This ring clamps the outer ring of a servo motor's front bearing against its seat, so that the shaft cannot move along its axis.

The bearing is 52 mm across; the bore of its outer ring is 43 mm. It stands 2 mm out of the aluminium hub, whose end face is our zero, and may be up to 0.12 mm narrower than nominal. Four M5 screws come through the hub on a 62 mm circle, equally spaced, and reach 7.5 mm past the zero face. A rotating ring, 55 mm across, begins at 8 mm. The winding heads leave a 70 mm circle. The shaft inside is up to 38 mm across.

The shaft pushes with up to 330 N toward the hub and 70 N away from it, reversing often. It is dry inside, up to about 100 °C. Make 5,000 a year.

The screws have nothing else to pull on, so the ring itself must be their nut. I turn it from C45 tube, then drill and tap it. At 4 Nm each M5 screw gives about 4/(0.2 x 0.005) = 4 kN, so four clamp with 16 kN, far more than the shaft's push.

It is 7 mm thick, which gives the steel threads 1.4 diameters, and 69.4 mm across, inside the winding heads. A recess 1.7 mm deep takes the end of the bearing. Since the bearing stands out by 2 mm, the ring stays 0.3 mm off the hub. Even a bearing 0.12 mm too narrow is therefore clamped metal on metal.

The 45 mm bore clears the shaft and touches only the outer ring, not the bearing's seal. In place the ring ends at 7.3 mm, 0.7 mm short of the rotating ring. Zinc plating keeps it from rusting.

CAD program (FreeCAD, mm):

```python
"""Bearing retainer. Its recess takes the outer ring, which the hub screws clamp with 16 kN at 4 N m; it stands off the hub, so that a narrow bearing is clamped too. z = 0 is the ring's face toward the hub, 0.3 from the hub's end face; z runs away from the hub"""

import math
import FreeCAD as App
import Part
from FreeCAD import Vector

NOSE = 0.4
HUB_SCREW_R = 31
FRONT_BEARING, FRONT_BEARING_Z = (25, 52, 15), 11
HUB_END_Z = 24
RETAINER_R, RETAINER_BORE_R, RETAINER_T, RETAINER_GAP = 34.7, 22.5, 7, 0.3


def polar(radius, angle):
    return radius * math.cos(math.radians(angle)), radius * math.sin(math.radians(angle))


def section(points):
    """A half section (radius, z) to revolve about z."""
    corners = [Vector(r, 0, z) for r, z in points]
    return Part.Face(Part.makePolygon(corners + corners[:1]))


FRONT_SEAT_R = FRONT_BEARING[1] / 2
RETAINER_Z = HUB_END_Z + RETAINER_GAP
RETAINER_DEEP = FRONT_BEARING_Z + FRONT_BEARING[2] - RETAINER_Z
RETAINER_INSIDE = [(FRONT_SEAT_R + 0.35, 0), (FRONT_SEAT_R + 0.05, 0.3), (FRONT_SEAT_R + 0.05, RETAINER_DEEP), (RETAINER_BORE_R + 0.3, RETAINER_DEEP), (RETAINER_BORE_R, RETAINER_DEEP + 0.3), (RETAINER_BORE_R, RETAINER_T)]
RETAINER_HOLES = [polar(HUB_SCREW_R, 45 + 90 * k) for k in range(4)]
RETAINER_OUTSIDE = [(RETAINER_R - 0.3, 0), (RETAINER_R, 0.3), (RETAINER_R, RETAINER_T)]

retainer = section([*RETAINER_INSIDE, *RETAINER_OUTSIDE[::-1]]).revolve(Vector(0, 0, 0), Vector(0, 0, 1), 360)
recess_corner = [
    e for e in retainer.Edges
    if isinstance(e.Curve, Part.Circle)
    and abs(e.Curve.Radius - (FRONT_SEAT_R + 0.05)) < 1e-4
    and abs(e.Curve.Center.z - RETAINER_DEEP) < 1e-4
]
retainer = retainer.makeFillet(NOSE, recess_corner)
retainer = retainer.cut([Part.makeCylinder(2.5, RETAINER_T + 2, Vector(x, y, -1)) for x, y in RETAINER_HOLES])

result = retainer
Part.show(result)
```
